A nut must clamp the rear cover of an outdoor actuator against the shoulder of its pin adapter, in rain, mud and brief immersion at -40 to +85 °C. Measured outward from the cover's flat boss, which is 41 mm across, the adapter offers a full M27 x 1.5 thread from 0.5 to 6.2 mm, followed by a thinner plain shank that ends in the clevis. The load on the actuator's ends, up to 18 kN either way, bypasses the nut, an O-ring inside the cover does the sealing, and the yearly need is 20,000.

With that load led past it, the nut only has to clamp, so it can be thin. A height of 6 mm uses 5.5 mm of the thread, or 3.7 turns.

The usual hexagon for M27 is 41 mm across flats and 47 mm across corners, which would overhang the 41 mm boss. I make it 35 mm across flats. Its corners then measure 40.4 mm and stay on the boss, and 4 mm of metal remains between the thread and each flat.

The nut lies outside the seal, so it is stainless steel. At 20,000 a year I press and sinter it: the hexagon and the large hole come from the die, where bar stock would lose its whole core as chips. Only the thread is cut afterwards. The outer face has its corners chamfered; the inner face stays flat for the boss.

The part in build123d (millimetres):

```python
"""Adapter nut. Its chamfered outer face lies at Z = 0, and the flat face that bears on the boss at Z = 6."""

from build123d import *

KEEP = Mode.INTERSECT
REAR_THREAD, NUT_FLATS, NUT_HEIGHT = 27, 35, 6


def turned(profile, mode=Mode.ADD):
    """A profile of (diameter, z), revolved."""
    with BuildSketch(Plane.XZ) as half:
        Polygon(*[(d / 2, z) for d, z in profile], align=None)
    revolve(half.sketch, Axis.Z, mode=mode)


with BuildPart() as part:
    with BuildSketch():
        RegularPolygon(NUT_FLATS / 2, 6, major_radius=False)
    extrude(amount=NUT_HEIGHT)
    turned([(REAR_THREAD, 0), (NUT_FLATS - 1, 0), (NUT_FLATS + 7, 2), (NUT_FLATS + 7, NUT_HEIGHT), (REAR_THREAD, NUT_HEIGHT)], KEEP)

result = part.part
```
